The little motor in our toy car needs its pinion; we'll use 100,000 a year. Measure from the face of the motor can.

A bush 2.2 mm across stands out 0.3 mm. The knurled 0.8 mm shaft ends at 3.8 mm. The driven gear has 21 teeth, module 0.4, 20 degrees, no profile shift and a 9.2 mm tip circle. Its teeth lie from 1.9 to 3.9 mm and float 0.2 mm each way. The shafts are 5.76 mm apart, and the ratio is 3 : 1.

It turns at about 1,600 rpm under load and passes at most 0.035 mN m, without grease. Friction matters far more than strength.

The ratio asks for 7 teeth. So few, cut as standard, would be badly undercut and thin at the root. A profile shift of +0.45 fattens them and suits the 5.76 mm centres. The tip circle is 3.85 mm. The root circle is about 2.0 mm, which leaves 0.6 mm of wall round the shaft.

Acetal, injection moulded, runs dry and makes teeth this small in one shot. The bore is 0.78 mm, a light press before the knurl bites, so the thin wall isn't overstretched.

The body starts 0.5 mm from the can, clear of the bush by 0.2 mm, and ends flush with the shaft. Of its 3.3 mm length, 1.9 mm meshes with the gear. The rest lengthens the grip on the shaft and gives the gate a place at one tooth's end, outside the mesh.

CAD program (CadQuery, mm):

```python
"""Pinion. Its axis is z; z = 0 is the end near the motor, 0.5 mm from the face of the can, and +z points away from the can."""

import cadquery as cq
from math import acos, cos, pi, radians, sin, tan

GRIP = 0.04  # the pinion takes half of this as interference on the motor shaft, the knurl not counted
MOTOR_SHAFT_D = 0.8
MODULE, PRESSURE_ANGLE, SHIFT = 0.4, 20, 0.45
ROOT_CLEARANCE = 0.16
PINION_THIN = 0.02
WORKING_ANGLE = 24.07  # the pressure angle at which the shifted pinion runs
PINION_TEETH = 7
PINION_D = 3.85
PINION_W = 3.3
GEAR_TEETH = 21
CENTRES = MODULE * (PINION_TEETH + GEAR_TEETH) / 2 * cos(radians(PRESSURE_ANGLE)) / cos(radians(WORKING_ANGLE))
GEAR_D = MODULE * (GEAR_TEETH + 2)


def spur_gear(teeth, shift, thin, tip_d, mate_d, width, bore):
    """An involute wheel with its first tooth on +x."""
    alpha, pitch = radians(PRESSURE_ANGLE), MODULE * teeth / 2
    base, root, tip = pitch * cos(alpha), CENTRES - mate_d / 2 - ROOT_CLEARANCE, tip_d / 2
    thick = MODULE * (pi / 2 + 2 * shift * tan(alpha)) - thin
    involute = lambda a: tan(a) - a
    half = lambda r: thick / 2 / pitch + involute(alpha) - involute(acos(min(base / r, 1)))
    polar = lambda r, a: (r * cos(a), r * sin(a))
    radii = [base + (tip - base) * (k / 4) ** 1.5 for k in range(5)]
    profile = cq.Workplane("XY").moveTo(*polar(root, -half(base)))
    for k in range(teeth):
        mid, step = 2 * pi * k / teeth, 2 * pi / teeth
        profile = (
            profile.lineTo(*polar(base, mid - half(base)))
            .spline([polar(r, mid - half(r)) for r in radii[1:]], includeCurrent=True)
            .threePointArc(polar(tip, mid), polar(tip, mid + half(tip)))
            .spline([polar(r, mid + half(r)) for r in radii[-2::-1]], includeCurrent=True)
            .lineTo(*polar(root, mid + half(base)))
            .threePointArc(polar(root, mid + step / 2), polar(root, mid + step - half(base)))
        )
    return (
        profile.close()
        .extrude(width)
        .faces(">Z")
        .workplane(origin=(0, 0, width))
        .hole(bore)
        .edges("%CIRCLE")
        .edges(cq.selectors.RadiusNthSelector(0))
        .chamfer(bore / 8)
    )


result = spur_gear(PINION_TEETH, SHIFT, PINION_THIN, PINION_D, GEAR_D, PINION_W, MOTOR_SHAFT_D - GRIP / 2)
```
